Behind the sloping nose of a pool cleaner sits a status light. This part is its window and also the housing for the lamp board.

Datum: the middle of the window on the nose's skin, z outward, y up the slope. The nose leans back 26.5° and bulges along y with a radius near 300 mm.
- Slot in the shell: 10.6 wide, 56.1 tall, corners 4.8, measured 6.6 behind the skin; it widens outward at 1.5° a side.
- Lamp board: 12 x 54 x 1.6, lamps facing out, potted from behind.
- Fixing: two bosses at x ±14, y 0, z -8.4, for 2.9 mm screws driven from inside. The screws run horizontally, so they lie 26.5° off z.

It works 3 m under water and in sun. 60,000 a year.

Clear polycarbonate is the choice for a lens that gets knocked at the front of a machine. It is moulded in one piece with its housing, so the light needs no separate case. The grade must be UV-stabilised: plain polycarbonate yellows and turns brittle in the sun.

The lens fills the slot at 10.5 x 56 mm, and its face is crowned at about 300 mm to follow the nose. It is 2 mm thick. Over the 6.9 mm wide lamp room behind it, 0.3 bar causes less than 1 MPa.

A flange of 17.4 x 62 mm stays behind the skin, so the window can't be pushed out forward. The board lies against a step 8.5 mm below the datum, in a pocket with 0.4 mm all round, and the pocket's remaining depth holds the potting.

The two screw lugs are 3.2 mm thick and slant by 26.5°, to lie square to the screws. Their holes run along z, as the mould opens, and with their draft are about 3.1 x 4.2 mm within the lugs, so that the slanting screws pass. About 0.1 mm of play is left each way for differences between shell and window.

The part in build123d (millimetres):

```python
"""Light window. Built in the plane of the nose; only the lens shows."""

from math import cos, radians, sin
from build123d import *

X, Y, Z = Vector(1, 0, 0), Vector(0, 1, 0), Vector(0, 0, 1)
SIDES = (-1, 1)  # right, left
DRAFT = 0.7
SMALL = (2.3, 3.3, 6.4)
LIGHT_TILT = 26.5
LIGHT_W = 10.5
LIGHT_L = 56
LIGHT_SCREW_Y, LIGHT_SEAT, LIGHT_BOARD, LIGHT_STEP = 14, -11, (12, 54), -8.5


def pad(at, way, w, l, h, r=0, draft=DRAFT):
    """A rib, block or pocket that narrows along its way; w lies along x, or along y if the way is x."""
    with BuildPart() as part:
        with BuildSketch(Plane(at, x_dir=Y if abs(Vector(way).X) > 0.99 else X, z_dir=way)) as foot:
            Rectangle(w, l)
            if r:
                fillet(foot.vertices(), r)
        extrude(amount=h, taper=draft)
    return part.part


def brick(x0, x1, y0, y1, z0, z1):
    return Solid.make_box(abs(x1 - x0), abs(y1 - y0), abs(z1 - z0), Plane((min(x0, x1), min(y0, y1), min(z0, z1))))


def below(plane):
    """All that lies under a plane."""
    return plane * brick(-500, 500, -500, 500, -500, 0)


LIGHT_LUG = Plane((0, 0, -8.4), x_dir=X, z_dir=(0, -sin(radians(LIGHT_TILT)), cos(radians(LIGHT_TILT))))  # front face of the lugs; its z runs horizontally forward, along the screws
LUG_T = 3.2

w, l = LIGHT_BOARD
with BuildPart() as part:
    add(pad((0, 0, -7), Z, LIGHT_W, LIGHT_L, 9, 4.8))
    crown = lambda z: Solid.make_cylinder(300 + z, 20, Plane((-10, 0, -300), x_dir=Y, z_dir=X))
    add(crown(0.6), mode=Mode.INTERSECT)
    add(pad((0, 0, LIGHT_SEAT - 2), Z, w + 5.4, l + 8, -LIGHT_SEAT - 4.4, 3))
    add([(pad((s * (LIGHT_SCREW_Y - 1), 0.7, -17), Z, 11, 10, 13, 1.5) & below(LIGHT_LUG)) - below(LIGHT_LUG.offset(-LUG_T)) for s in SIDES])
    add(pad((0, 0, LIGHT_SEAT - 2), Z, w + 0.8, l + 0.8, LIGHT_STEP - LIGHT_SEAT + 2, 1), mode=Mode.SUBTRACT)
    add(pad((0, 0, LIGHT_STEP - 1), Z, LIGHT_W - 3.6, LIGHT_L - 4, 12, 3) & crown(-1.4), mode=Mode.SUBTRACT)
    add([pad((s * LIGHT_SCREW_Y, 0.7, -17), Z, SMALL[1], 4.4, 13, 1.2) for s in SIDES], mode=Mode.SUBTRACT)

result = part.part
```
